A meter's register has five pointers in a row, geared 10:1 from each to the next. This part is the spindle of the middle one, 2,000 a year.

Datum: the front face of the rear plate. The plate is 1.5 mm thick, and the dial plate starts 16.5 mm ahead and is 1 mm thick. Both have 1.3 mm pivot holes. End play is 0.3 mm in all. A brass wheel, 1.5 mm thick with a 2.0 mm bore, has its rear face at 6.9 mm with the play centred. A pinion 3.3 mm long with the same bore follows directly. Both are pressed on and must run square. The previous pointer's wheel, 20.24 mm in radius, turns behind this wheel on an axis 22 mm away. A pointer with a 1.33 mm bore, 3 mm long, is glued on 0.8 mm ahead of the dial. Loads are tiny, but friction matters, and nothing is oiled.

Thin pivots keep friction low, so I turn the arbor in 303 stainless steel with 1.25 mm pivots. Between them it is 16.2 mm long, which leaves the 0.3 mm of end play.

The wheel needs a square stop. A body 2.7 mm in diameter runs 6.75 mm from the rear shoulder and ends where the wheel must sit. The previous wheel's teeth pass 22 - 20.24 = 1.76 mm from the axis, so the body clears them by 0.4 mm.

Ahead of the stop the diameter is 2.02 mm, a 0.02 mm press in the 2.0 mm bores. The pinion goes on after the wheel and clamps it against the stop.

The rear pivot is 1.4 mm long and stays within its plate. The front one is 5 mm long: it passes through the dial and carries the pointer over its whole length. The front pivot's end and the outer edges of both shoulders are chamfered for assembly. The rear pivot's end is drawn sharp, and it too must find a hole only 0.05 mm wider than itself: it needs a 0.1 mm chamfer before the part is made.

The part in CadQuery (millimetres):

```python
"""Third arbor. z = 0 is its rear shoulder, 0.15 ahead of the rear plate's front face with the play centred; +z points to the dial."""

import cadquery as cq

PLAY = 0.3
FINE_PRESS = 0.02
STAIR = 2.8
FIRST_STAIR = 1.15
ARBOR_D = 2
ARBOR_BODY_D = 2.7
PIVOT_D = 1.25
PILLAR_L = 16.5
ARBOR_L, REAR_PIVOT, FRONT_PIVOT = PILLAR_L - PLAY, 1.4, 5
stair = 2

pivot = (
    cq.Workplane("XY", origin=(0, 0, -REAR_PIVOT))
    .circle(PIVOT_D / 2)
    .extrude(REAR_PIVOT + ARBOR_L + FRONT_PIVOT)
)

result = (
    cq.Workplane("XY")
    .circle((ARBOR_D + FINE_PRESS) / 2)
    .extrude(ARBOR_L)
    .union(
        cq.Workplane("XY")
        .circle(ARBOR_BODY_D / 2)
        .extrude(FIRST_STAIR + stair * STAIR)
    )
    .faces("<Z or >Z")
    .edges()
    .chamfer(0.1)
    .union(pivot)
    .faces(">Z")
    .edges()
    .chamfer(0.2)
)
```
